- The upright end of a diffusion pump's outlet. It holds a baffle that catches oil, and water tube wound round it keeps it cool.
- Datum: centre of the upper end, where it meets the outlet flange. Depths are measured down from there.
- Flange: 83 mm bore above, with an 89.5 mm recess round this part.
- Elbow below: 88.9 mm outside at the seam. The seam crosses the axis at 68.8 mm depth and leans 15.2 degrees, lowest on the side away from the pump.
- Baffle: plates 82.2 mm across. It enters from above and must rest with its underside at 52 mm depth and its top at 10.5 mm.
- A ring of 1.6 mm spring wire, 85 mm outside when free, keeps the baffle down. Both come out for cleaning.
- Vacuum and oil inside, air outside.
- Quantity: 120 a year.

The baffle decides the wall. Vacuum would be content with far less, but the baffle needs a ledge under it and its wire ring needs a groove above.

I start from 88.9 x 5 mm tube in S235, with a bore of 78.9 mm. Boring it to 83 mm down to 52 mm depth leaves a ledge 2 mm wide, and the 82.2 mm plate overlaps it by 1.65 mm. A 3 mm wall has a bore of 82.9 mm already, so no ledge would be left.

The groove is 2 mm wide, directly above the baffle, and 84.6 mm across at its root. The 85 mm ring stays sprung in it. Behind the groove 2.15 mm of steel remains, at a hoop stress of 0.1 x 44 / 2.15 = 2 MPa.

The 83 mm bore continues the flange's, so the baffle drops in without catching.

The tube is sawn, square above and at 15.2 degrees below, then bored and grooved on a lathe.

The model, in CadQuery:

```python
"""Foreline riser. The origin is on its axis, 63 mm below the upper end; z points up and x away from the pump."""

from math import asin, cos, radians, sin, tan
import cadquery as cq

SLIP = 0.2
SHEET = 1.5
RISER_D, RISER_Z, RISER_T = 88.9, 340, 5
NECK_D = 60.3
NECK_Z = 299
GORE_TURN = 30  # two conical gores widen the bend from neck to riser; their seams are left unblended
GORE_L = (RISER_Z - NECK_Z) / (sin(radians(GORE_TURN)) + cos(radians(GORE_TURN)))
GORE_STEP = (RISER_D - NECK_D) / 4
GORE_TAPER = asin(GORE_STEP / GORE_L)
OUTLET_BORE = 83
OUTLET_Z = 403
RISER_H = OUTLET_Z - RISER_Z
BAFFLE_PITCH = 20
BAFFLES = 3
LEDGE_Z = 11
RETAINER_D = 1.6
RETAINER_Z = LEDGE_Z + (BAFFLES - 1) * BAFFLE_PITCH + SHEET
RISER_GROOVE = (OUTLET_BORE + RETAINER_D, RETAINER_Z, RETAINER_D + 2 * SLIP)  # (root, from, width)


def mitre():
    """The plane of the elbow's seam with the riser, facing downstream."""
    gore = radians(2 * GORE_TURN)
    normal = cq.Vector(cos(gore) / cos(GORE_TAPER), 0, sin(gore) / cos(GORE_TAPER) + 1)
    origin = normal.normalized() * (-RISER_D / 2 * tan(GORE_TAPER) / normal.Length)
    return cq.Plane(origin=origin, xDir=(0, 1, 0), normal=normal)


root, start, width = RISER_GROOVE
below_seam = cq.Workplane(mitre()).rect(3 * RISER_D, 3 * RISER_D).extrude(-2 * RISER_H)

result = (
    cq.Workplane("XY", origin=(0, 0, -RISER_H))
    .circle(RISER_D / 2)
    .circle(RISER_D / 2 - RISER_T)
    .extrude(2 * RISER_H)
    .cut(below_seam)
    .cut(cq.Workplane("XY", origin=(0, 0, LEDGE_Z)).circle(OUTLET_BORE / 2).extrude(RISER_H))
    .cut(cq.Workplane("XY", origin=(0, 0, start)).circle(root / 2).extrude(width))
)
```
